- **Purpose:** closes and stiffens one end of a foosball table's goal box, and joins the box to the table's side panel.
- **Datum:** the lower corner of the box's inside, at the back of the goal wall.
- **Box:** 37 mm deep and 76 mm high inside. Its far upper corner is cut off at 45 degrees, by 20.5 mm each way. The five 6 mm boards round it are glued to this part.
- **Side panel:** 9 mm thick, flat against this part's outer face. Two 5 x 25 mm wood screws come through it, 20.5 mm from the goal wall, at heights of 15 and 61 mm.
- **Room:** at least 100 mm is free along the box.
- **Loads:** up to 150 N down from the playing surface, and about 75 N pulling the panel away, 70 mm up, when a rod hits its stop.
- **Quantity:** 80,000 a year, used indoors.

The screws decide the thickness. Of their 25 mm, 9 mm is in the panel, so 16 mm enters the block. An 18 mm board holds all of that with 2 mm to spare, and its edges give the five thin boards a wide glue face.

MDF does the job. The screws enter its face, where it holds better than in its edge. The two share 150 N, and each bears on 5 x 16 mm, which is 0.9 MPa. The pull acts above the upper screw, which takes 75 x 55 / 46 = 90 N.

The outline fills the box's inside, cut corner included, so the block also sets the angles while the boards are glued round it. The router cuts it from flat sheet. The 3.5 mm pilot holes go right through and keep the 5 mm screws from splitting the board. The upper one still has 6 mm of material to the sloping face.

CAD program (FreeCAD, mm):

```python
"""Goal block, lying flat: x runs away from the goal wall, y is the height.
The origin is the middle of the lower edge, 18.5 mm from the brief's datum."""

import FreeCAD as App
import Part
from FreeCAD import Vector
from math import sqrt

HEIGHT = 612
DEPTH = 90
BOARD = 6
UNDERSIDE = HEIGHT - DEPTH
FIELD_LENGTH = 742
GOAL_X, GOAL_L, GOAL_Z, GOAL_H, BEVEL = FIELD_LENGTH / 2, 49, UNDERSIDE + 1, 88, 24
GOAL_ROOM = GOAL_L - 2 * BOARD
GOAL_SCREW_X, GOAL_SCREW_ZS = 397.5, (544, 590)
GOAL_PILOT = 3.5
BLOCK_T = 18
ROOM_X, ROOM_Z, ROOM_H = GOAL_X + GOAL_L / 2, GOAL_Z + BOARD, GOAL_H - 2 * BOARD
ROOM_BEVEL = BEVEL - BOARD * (2 - sqrt(2))
BLOCK_OUTLINE = [(-GOAL_ROOM / 2, 0), (GOAL_ROOM / 2, 0), (GOAL_ROOM / 2, ROOM_H - ROOM_BEVEL), (GOAL_ROOM / 2 - ROOM_BEVEL, ROOM_H), (-GOAL_ROOM / 2, ROOM_H)]
BLOCK_PILOTS = [(GOAL_SCREW_X - ROOM_X, z - ROOM_Z) for z in GOAL_SCREW_ZS]

outline = Part.makePolygon([Vector(x, y, 0) for x, y in BLOCK_OUTLINE + BLOCK_OUTLINE[:1]])
block = Part.Face(outline).extrude(Vector(0, 0, BLOCK_T))
pilots = [Part.makeCylinder(GOAL_PILOT / 2, BLOCK_T + 2, Vector(x, y, -1)) for x, y in BLOCK_PILOTS]

result = block.cut(pilots)
Part.show(result)
```
